- Fastens the edge of a cloth backrest to the lower part of a back leg, and hides the end of a carrying strap.
- Datum: the hinge axis, on the leg's centre line, measured up the leg. The leg is 19 mm tube.
- The leg must stay bare below 31 mm, for fitting the hinge, and above 147 mm, for the armrest's pivot.
- Woven tape, 0.3 mm thick, is folded over the raw ends and takes 1 mm of length at each.
- The backrest's cloth, 0.5 mm thick, comes in from the seat's middle on the plane of the leg's axis.
- The strap is 25 mm wide and lies beside the leg, its centre 28 mm from the leg's axis.
- It shares a 400 N push on the backrest.
- Sun and rain. 120,000 a year.

A wrap of the same kind of cloth as the backrest is light, and slides on to the leg with the cover. I use polyester, 0.5 mm thick.

Between the bare lengths there are 116 mm. Less 1 mm at each end for the tape, the sleeve is 114 mm long.

It goes round the tube at 9.8 mm radius, which leaves room for tape under it, and its two sides close on the backrest cloth. There they overlap it by 10 mm on both faces, so one row of stitching holds three layers and the pull is shared by both sides. The seam lies 44 to 54 mm from the leg's axis. That leaves 34 mm beside the tube, enough for the 25 mm strap without sewing through its edge by accident. Laid flat, the piece is a plain rectangle of about 141 x 114 mm, which wastes little cloth.

The model, in OpenSCAD:

```openscad
// Lower sleeve. The origin is on the leg's axis at the sleeve's mid-length,
// 89 mm up the leg from the hinge axis; z runs along the leg.

$fn = 96;
eps = 0.01;

TUBE = 19;
TUBE_R = TUBE / 2;
CLOTH = 0.5;
LAP = 10;
SEAM_R = 6;
TAPE_THICK = 0.3;
TAPE_FOLD = 1;
SLEEVE_WIDTH = 54;
HEM = 31;
NOTCH = [147, 175];
SLEEVE_R = TUBE_R + TAPE_THICK;
LAP_Y = CLOTH / 2 + TAPE_THICK;

// Points along an arc, both ends included.
function arc(centre, r, from, to) =
    let (n = ceil($fn * abs(to - from) / 360))
    [for (i = [0:n])
        let (a = from + (to - from) * i / n)
        centre + r * [cos(a), sin(a)]];

// Everything within the sleeve's skin, in section; the laps run on by extra.
module envelope(skin, extra = 0) {
    x = LAP - SLEEVE_WIDTH;  // centre of the seam's bend
    y = LAP_Y + SEAM_R;
    out = atan2(-y, -x) + asin((SLEEVE_R + SEAM_R) / norm([x, y]));
    bend = SEAM_R - skin;
    wrap = SLEEVE_R + skin;

    polygon(concat(
        [[-SLEEVE_WIDTH - extra, LAP_Y + skin]],
        arc([x, y], bend, -90, out - 90),
        arc([0, 0], wrap, 90 + out, -90 - out),
        arc([x, -y], bend, 90 - out, 90),
        [[-SLEEVE_WIDTH - extra, -LAP_Y - skin]]
    ));
}

half = (NOTCH[0] - HEM) / 2 - TAPE_FOLD;

// The panel lies toward -x, between its two seam laps.
linear_extrude(height = 2 * half, center = true)
    difference() {
        envelope(CLOTH);
        envelope(0, eps);
    }
```
